This part joins a servo motor to the back of a planetary reducer, in line, on a robot's shoulder. The motor hangs out sideways and weighs about 14 kg.

The datum is the reducer's rear face and its axis.
- Reducer: round body of 116 mm; four M8 threads, 15 mm deep, on a 92 mm circle at 45°.
- Its input collet is 46 mm across and stands 4 to 24 mm behind the face. The bore for the motor shaft ends 6 mm inside the face.
- The collet's M6 screw lies 14 mm behind the face and 16 mm beside the axis, with its head upward. It is tightened once the motor is on.
- Motor: 130 mm square flange, 110 mm pilot 5 mm high, four M8 screws on a 145 mm circle, shaft 22 × 58.
- Torque: 29 N m peak.
- Dust and splashes, IP54.
- 360 a year.

The shaft sets the length. At 55 mm between the two faces, a 58 mm shaft enters the reducer by 3 mm and stays 3 mm short of the bore's end.

A block of 6061 plate, milled from both ends in two set-ups and drilled from the top in a third, centres both sides. A 4 mm deep recess fits over the reducer's body, and a 110 mm seat takes the motor's pilot. The 64 mm bore clears the collet by 9 mm all round.

The reducer's screws would be very long through the whole block. I sink their heads 32 mm, which leaves 23 mm of grip for an M8 × 35. The heads then lie under the motor flange, inside its pilot seat. The motor's own M8 threads are 20 mm deep, out in the corners.

A 12 mm hole in the top leads a key straight to the collet screw. It is round, so that a plain rubber plug can shut it.

CAD program (CadQuery, mm):

```python
"""Motor adapter. z = 0 bears on the reducer; the servo bolts to the far face."""

import math
import cadquery as cq

PITCH = {2.5: 0.45, 3: 0.5, 4: 0.7, 5: 0.8, 6: 1, 8: 1.25, 10: 1.5, 12: 1.75, 16: 2}
CORE = {3: 2.5, 4: 3.3, 5: 4.2, 6: 5, 8: 6.8, 10: 8.5, 12: 10.2, 16: 14}
CLEAR = {4: 4.5, 5: 5.5, 6: 6.6, 8: 9, 10: 11, 12: 13.5}
POINT = 118
LEAD_IN = 0.5
REDUCER_BODY, REDUCER_BODY_L = 116, 94
REDUCER_COLLET, REDUCER_COLLET_Z, REDUCER_SHAFT = 46, (-118, -98), 22
REDUCER_BACK_BOLTS, REDUCER_BACK_BOLT = 92, 8
SERVO_SQUARE, SERVO_CORNER = 130, 165
SERVO_PILOT, SERVO_PILOT_L, SERVO_BOLTS, SERVO_BOLT = 110, 5, 145, 8
ADAPTER_L, ADAPTER_BORE, ADAPTER_RECESS = 55, 64, 4
ADAPTER_SEAT_D, ADAPTER_GRIP, ADAPTER_KEY_D, ADAPTER_THREAD_L = 15, 23, 12, 20


def point_length(d):
    return d / 2 / math.tan(math.radians(POINT / 2))


def turned(*corners):
    """A solid of revolution about z through (radius, z) corners."""
    return cq.Workplane("XZ").polyline(corners).close().revolve(360, (0, 0, 0), (0, 1, 0))


def core_depth(d, depth):
    return depth + 3 * PITCH[d]


def tapped(d, depth):
    """A blind thread, drilled three pitches deeper."""
    core, deep = CORE[d], core_depth(d, depth)
    return turned((0, 0), (d / 2, 0), (d / 2, -depth), (core / 2, -depth), (core / 2, -deep), (0, -deep - point_length(core)))


def register(d, depth):
    """A flat-bottomed seat with its lead-in."""
    return turned((0, 0), (d / 2 + LEAD_IN, 0), (d / 2, -LEAD_IN), (d / 2, -depth), (0, -depth))


def key_hole_place():
    """Where the key goes in to the collet's screw."""
    x = (REDUCER_SHAFT + REDUCER_COLLET) / 4 - 1
    z = sum(REDUCER_COLLET_Z) / 2 + REDUCER_BODY_L
    return (x, SERVO_SQUARE / 2, z)


servo_face = cq.Workplane(cq.Plane(origin=(0, 0, -ADAPTER_L), xDir=(1, 0, 0), normal=(0, 0, -1)))
thread = tapped(SERVO_BOLT, ADAPTER_THREAD_L).val()
key_hole = (
    cq.Workplane("XZ", origin=key_hole_place())
    .circle(ADAPTER_KEY_D / 2)
    .extrude(SERVO_SQUARE / 2 - 20)
)

adapter = (
    cq.Workplane("XY", origin=(0, 0, ADAPTER_RECESS))
    .rect(SERVO_SQUARE, SERVO_SQUARE)
    .circle(ADAPTER_BORE / 2)
    .extrude(-ADAPTER_L - ADAPTER_RECESS)
    .intersect(
        cq.Workplane("XY", origin=(0, 0, ADAPTER_RECESS))
        .circle(SERVO_CORNER / 2)
        .extrude(-ADAPTER_L - ADAPTER_RECESS)
    )
    .cut(register(REDUCER_BODY, ADAPTER_RECESS).translate((0, 0, ADAPTER_RECESS)))
    .cut(
        register(SERVO_PILOT, SERVO_PILOT_L + 1)
        .rotate((0, 0, 0), (1, 0, 0), 180)
        .translate((0, 0, -ADAPTER_L))
    )
    .copyWorkplane(servo_face)
    .polarArray(SERVO_BOLTS / 2, 45, 360, 4)
    .cutEach(lambda loc: thread.moved(loc), True)
    .copyWorkplane(servo_face)
    .polarArray(REDUCER_BACK_BOLTS / 2, 45, 360, 4)
    .cboreHole(CLEAR[REDUCER_BACK_BOLT], ADAPTER_SEAT_D, ADAPTER_L - ADAPTER_GRIP, ADAPTER_L)
    .cut(key_hole)
)

result = adapter
```
